- The part that a drummer's finger or stick pushes to change a hi-hat's gap.
- Datum: the lever's swing axis and its top face.
- It covers a zinc blade standing 31.8 mm from the axis, 10.5 × 5 mm at its foot, 33.5 mm high, tapering 1° a side. A 5 mm eye passes through the blade's thickness 28 mm up.
- It must stay on in play, yet pull off by hand: the blade hides an adjustment.
- A post fills the space out to 22 mm from the axis, up to 13 mm high. The paddle may reach 59 mm out and 60 mm up.
- One click takes up to 0.33 N·m and should need no more than 12 N.
- Stick hits must be quiet. Sweat, 100 N shoves.
- 6,000 a year.

Quiet under a stick and able to stretch over a blade: that means rubber. EPDM at 70 Shore A is pressed in a two-part mould, and the paddle is stripped off a core that draws out downward.

The pocket is 0.2 mm smaller than the blade on each side, so the rubber grips. Inside, two 4.8 mm buttons snap into the eye from either face, and no glue is needed. A firm pull takes the paddle off.

The outline is a flag from 23 to 49 mm from the axis and about 42 mm high, which clears the post by 1.2 mm. Its centre lies 35 mm out, where 0.33 N·m takes 9.4 N. It is 7.5 mm thick, which puts nearly 1.5 mm of rubber over each face of the blade's foot. The rim tapers 3° each way from the mould's seam, and all corners are round.

The part in OpenSCAD (millimetres):

```openscad
// Paddle.

$fn = 96;

DRAFT = 1;
BLADE_X = 31.8;  // inside the paddle
BLADE_W = 10.5;
BLADE_T = 5;
BLADE_H = 33.5;
BLADE_CORNER = 1.5;
BLADE_EDGE = 0.6;
STRETCH = 0.2;  // the paddle's pocket is this much smaller on each side than the blade
EYE_AT = 28;
BUTTON_D = 4.8;
BUTTON_GAP = 2;
PADDLE_T = 7.5;
PADDLE_EDGE = 1;
PADDLE_DRAFT = 3;
PADDLE_CORNERS = [  // x, z, radius
    [23.2, 1.3, 3],
    [48.8, -0.9, 3],
    [43, 26.7, 3],
    [49.3, 29.3, 3.5],
    [45.7, 43.4, 4.5],
    [23.4, 35.2, 3],
];

// A drafted wall with a rounded top edge, as [inset, height] points.
function drafted_wall(height, draft, radius, steps = $fn / 8) =
    let (inset = (height - radius) * tan(draft) + radius / cos(draft))
    concat([[0, 0]], [
        for (i = [0 : steps])
            let (a = draft + (90 - draft) * i / steps)
            [inset - radius * cos(a), height - radius + radius * sin(a)]
    ]);

function heading(from, to) = atan2(to.y - from.y, to.x - from.x);

// The paddle's rounded outline in x and z, moved inwards by inset.
function paddle_outline(inset, steps = $fn / 4) =
    let (n = len(PADDLE_CORNERS))
    [
        for (i = [0 : n - 1])
            let (
                corner = PADDLE_CORNERS[i],
                start = heading(PADDLE_CORNERS[(i + n - 1) % n], corner),
                end = heading(corner, PADDLE_CORNERS[(i + 1) % n]),
                turn = (end - start + 540) % 360 - 180,
                radius = sign(turn) * corner[2],  // negative in the inner corner
                middle = start + turn / 2 - 90,
                centre = [corner.x, corner.y]
                    - radius / cos(turn / 2) * [cos(middle), sin(middle)]
            )
            for (k = [0 : steps])
                let (a = start - 90 + turn * k / steps)
                centre + (radius - inset) * [cos(a), sin(a)]
    ];

// The lever's blade inside the paddle, from the lever's top.
module blade(less = 0) {
    radius = BLADE_CORNER - less;
    wall = drafted_wall(BLADE_H, DRAFT, BLADE_EDGE);

    translate([BLADE_X, 0, 0])
        hull()
            for (x = [-1, 1], y = [-1, 1])
                translate([x * (BLADE_W / 2 - less - radius), y * (BLADE_T / 2 - less - radius), 0])
                    rotate_extrude()
                        polygon(concat(
                            [[0, 0]],
                            [for (p = wall) [radius - p[0], p[1]]],
                            [[0, BLADE_H]]
                        ));
}

// From the lever's top; the mould's seam runs round its middle.
module paddle_outside() {
    wall = drafted_wall(PADDLE_T / 2, PADDLE_DRAFT, PADDLE_EDGE);
    levels = concat(
        [for (i = [len(wall) - 1 : -1 : 1]) [wall[i][0], -wall[i][1]]],
        wall
    );
    n = len(paddle_outline(0));
    last = len(levels) - 1;

    polyhedron(
        points = [
            for (level = levels)
                for (p = paddle_outline(level[0]))
                    [p.x, level[1], p.y]
        ],
        faces = concat(
            [[for (i = [n - 1 : -1 : 0]) i]],
            [
                for (k = [0 : last - 1])
                    for (i = [0 : n - 1])
                        let (j = (i + 1) % n)
                        [k * n + i, k * n + j, (k + 1) * n + j, (k + 1) * n + i]
            ],
            [[for (i = [0 : n - 1]) last * n + i]]
        ),
        convexity = 4
    );
}

module button() {
    translate([BLADE_X, -BUTTON_GAP / 2, EYE_AT])
        rotate([90, 0, 0])
            cylinder(d = BUTTON_D, h = BLADE_T);
}

module paddle_pocket() {
    difference() {
        blade(STRETCH);
        button();
        mirror([0, 1, 0]) button();
    }
}

difference() {
    paddle_outside();
    paddle_pocket();
}
```
